Design the lower half of the hollow cone that ends a toy dinosaur's tail; 100,000 a year. It swings 8° each way about an upright pivot, which is the datum. The segment ahead surrounds the front with a rim 20 mm wide inside, which ends 6 mm behind the pivot. From that segment a 3.5 mm peg on the pivot reaches to 6.2 mm from the seam, and a 3.6 mm stop peg 7.3 mm ahead of it to 5.8 mm. The pivot peg stands on a 6 mm boss, which ends 8.75 mm from the seam. The upper half brings two 4.4 mm bosses for 2.2 mm screws, 19 and 56 mm behind the pivot on the middle line, 1 mm past the seam. The tip points at children's faces, and the 1.2 kg toy may land on it from 0.85 m.

The front is a neck 17.2 mm across, which leaves 1.4 mm inside the neighbour's rim for the swing, but only 0.15 mm to the boss that the pivot peg stands on, so it can't be higher. Its 3.8 mm hole takes the pivot peg, and a curved slot stops the other peg at 8°. Only 8.5 mm behind the pivot does the cone widen, clear of the rim, to a band 39 mm across.

Behind the band it tapers to a tip 93.5 mm from the pivot. The tip is rounded to about 3 mm radius, because it may meet a face.

The shell is ABS, about 2 mm thick, for the fall. Two hollow bosses take the screw heads from below, each with a 1 mm deep socket that the upper boss enters, so the halves line up without other pins.

The outside has a groove round the band, dimples and flutes. The flutes keep to the flanks, because the screw wells take the middle line.

The model, in FreeCAD:

```python
"""Lower cone, drawn upside down: X runs from the pivot to the tip, Z from the seam downward."""

import FreeCAD as App
import Part
from FreeCAD import Vector
from math import atan2, cos, degrees, hypot, radians, sin, tan

DRAFT = 0.6  # degrees, on ribs, bosses and bores
PLAY = 0.3  # on the diameter of moulded pivots
RELIEF = 0.6  # depth of panels and grooves
FAR = 60
SCREW = (2.4, 4.4, 4.7)  # diameters of the clearance hole, the mating boss and the well
SPIGOT, SEAT = 1, 2  # a boss enters its mate so far; the floor under a screw's head
TAIL_FLEX = 8
CONE = ((-11.3, 1), (-11, 6.9), (-2, 8.6), (8.5, 8.6), (10, 14), (14, 17.5), (22, 19.5), (26, 19.5), (28, 17.8), (91, 3.1))
CONE_TIP, CONE_GROOVE = 93.5, 24  # the end of its round tip, and the groove in its band
CONE_FLUTE = ((34, 0), (43, 0.2), (76, 0), (43, -0.2))  # X, and the share of the radius to one side
CONE_ROOM = ((-13, 4.8), (-2, 6.8), (10, 6.8), (11.6, 12.9), (15, 15.8), (22, 17.6), (25, 17.6), (27, 16), (87, 1.5), (87.2, 0.6))


def rod(x, y, z0, z1, d):
    return Part.makeCylinder(d / 2, z1 - z0, Vector(x, y, z0))


def post(x, y, root, tip, d):
    """A boss, or the core pin of a bore: d across at its tip, wider toward its root."""
    grown = d / 2 + abs(tip - root) * tan(radians(DRAFT))
    cone = Part.makeCone(grown, d / 2, abs(tip - root), Vector(x, y, root), Vector(0, 0, tip - root))
    # keep the seam off the plane of symmetry
    return cone.rotated(Vector(x, y, 0), Vector(0, 0, 1), 53)


def polygon_face(points):
    return Part.Face(Part.makePolygon([*points, points[0]]))


def between(first, second):
    """The solid between two flat rings of corners."""
    sides = [(first[k - 1], first[k], second[k], second[k - 1]) for k in range(len(first))]
    return Part.Solid(Part.Shell([polygon_face(ring) for ring in (first, second, *sides)]))


def grown(points, by):
    """An outline with each edge moved outward."""
    corners = [Vector(x, y, 0) for x, y in points]
    pairs = list(zip(corners, corners[1:] + corners[:1]))
    sense = 1 if sum(a.cross(b).z for a, b in pairs) > 0 else -1
    normals = [(b - a).normalize().cross(Vector(0, 0, sense)) for a, b in pairs]
    moved = [p + (m + n) * (by / (1 + m.dot(n))) for p, m, n in zip(corners, normals[-1:] + normals[:-1], normals)]
    return [(p.x, p.y) for p in moved]


def prism(points, root, tip, draft=0.0):
    """An outline of straight edges as it is at the tip; with draft it grows toward the root."""
    wide = grown(points, abs(tip - root) * tan(radians(draft)))
    return between([Vector(x, y, root) for x, y in wide], [Vector(x, y, tip) for x, y in points])


def trim(points):
    """What the cavity takes away inside an outline."""
    return prism(points, 48, -1, DRAFT)


def polar(r, angle):
    return Vector(r * cos(radians(angle)), r * sin(radians(angle)), 0)


def arc_slot(r, start, end, width, z0, z1):
    """The room of a peg that swings about the origin."""
    middle, w = (start + end) / 2, width / 2
    cap = degrees(w / r)
    # the outermost points of the round ends
    first = polar(r, start) + polar(w, start - 90)
    last = polar(r, end) + polar(w, end + 90)
    outline = Part.Wire([
        Part.Arc(polar(r + w, start), polar(r + w, middle), polar(r + w, end)).toShape(),
        Part.Arc(polar(r + w, end), last, polar(r - w, end)).toShape(),
        Part.Arc(polar(r - w, end), polar(r - w, middle), polar(r - w, start)).toShape(),
        Part.Arc(polar(r - w, start), first, polar(r + w, start)).toShape(),
    ])
    slot = Part.Face(outline)
    slot.translate(Vector(0, 0, z0))
    return slot.extrude(Vector(0, 0, z1 - z0))


def stop_slot(r, start, end, peg, z0, z1):
    """A slot that clears a peg at its sides and meets it at both ends of the swing."""
    short = degrees(0.17 / r)
    return arc_slot(r, start + short, end - short, peg + 0.4, z0, z1)


def turned(profile):
    """A solid of revolution from (place along the axis, radius)."""
    ring = [(profile[0][0], 0), *profile, (profile[-1][0], 0)]
    return polygon_face([Vector(s, 0, -r) for s, r in ring]).revolve(Vector(0, 0, 0), Vector(1, 0, 0), 360)


def sunk(layer, *outlines):
    """Panels that are sunk into a shell as far as an inner layer."""
    return [outline.cut(layer) for outline in outlines]


def well_bosses(mid, screws):
    """Hollow bosses that take the screws' heads; a screw is (x, y, height of the face that the other boss meets)."""
    return [post(x, y, FAR, z - SPIGOT, SCREW[2] + 2.1).common(mid) for x, y, z in screws]


def wells(screws):
    clear, boss, well = SCREW
    holes = []
    for x, y, z in screws:
        holes += [post(x, y, FAR, z + SEAT, well), rod(x, y, z - 2, z + 3, clear), rod(x, y, z - 2, z, boss + 0.15)]
    return holes


TAIL_PIN, TAIL_STOP, TAIL_STOP_AT = 3.5, 3.6, 7.3  # pivot peg, stop peg, and their distance
CONE_SCREWS = ((19, 0, SPIGOT), (56, 0, SPIGOT))


def in_wall(room):
    """A body of revolution a little outside a room."""
    return turned([(s, r + 0.7) for s, r in room])


def ring_groove(x, r):
    """A V round a body of revolution."""
    vee = polygon_face([Vector(x, 0, RELIEF - r), Vector(x + 2 * RELIEF, 0, -r - RELIEF), Vector(x - 2 * RELIEF, 0, -r - RELIEF)])
    return vee.revolve(Vector(0, 0, 0), Vector(1, 0, 0), 360)


def knuckle_holes():
    return [rod(0, 0, 0, FAR, TAIL_PIN + PLAY), stop_slot(TAIL_STOP_AT, 180 - TAIL_FLEX, 180 + TAIL_FLEX, TAIL_STOP + 0.06, 0, FAR)]


def cone_body():
    x, r = CONE[-1]
    tip_radius = hypot(CONE_TIP - x, r) ** 2 / (2 * (CONE_TIP - x))
    centre = CONE_TIP - tip_radius
    half_angle = atan2(r, x - centre) / 2
    flank = Part.makePolygon([Vector(CONE_TIP, 0, 0), Vector(CONE[0][0], 0, 0), *(Vector(s, 0, -q) for s, q in CONE)])
    tip = Part.Arc(
        Vector(x, 0, -r),
        Vector(centre + tip_radius * cos(half_angle), 0, -tip_radius * sin(half_angle)),
        Vector(CONE_TIP, 0, 0),
    ).toShape()
    return Part.Face(Part.Wire([*flank.Edges, tip])).revolve(Vector(0, 0, 0), Vector(1, 0, 0), 360)


mid, (x0, r0), (x1, r1) = in_wall(CONE_ROOM), *CONE[-2:]
flutes = [[(x, (lane + side) * (r0 + (r1 - r0) * (x - x0) / (x1 - x0))) for x, side in CONE_FLUTE] for lane in (-0.65, 0.65)]
dimples = [((14.5, 0.85 * y - 2), (21.5, y - 2.5), (21.5, y + 2.5), (14.5, 0.85 * y + 2)) for y in (-12, 12)]

half = cone_body()
for panel in sunk(turned([(s, r - RELIEF) for s, r in CONE[4:9]]), *(trim(dimple) for dimple in dimples)):
    half = half.cut(panel)
for panel in sunk(turned([(s, r - RELIEF) for s, r in CONE[-2:]]), *(trim(flute) for flute in flutes)):
    half = half.cut(panel)
half = half.cut(turned(CONE_ROOM)).cut(ring_groove(CONE_GROOVE, CONE[6][1]))
half = half.common(Part.makeBox(4 * FAR, 4 * FAR, FAR, Vector(-2 * FAR, -2 * FAR, 0)))
for hole in knuckle_holes():
    half = half.cut(hole)
for boss in well_bosses(mid, CONE_SCREWS):
    half = half.fuse(boss)
half = half.removeSplitter()
for hole in wells(CONE_SCREWS):
    half = half.cut(hole)

result = half.removeSplitter()
Part.show(result)
```
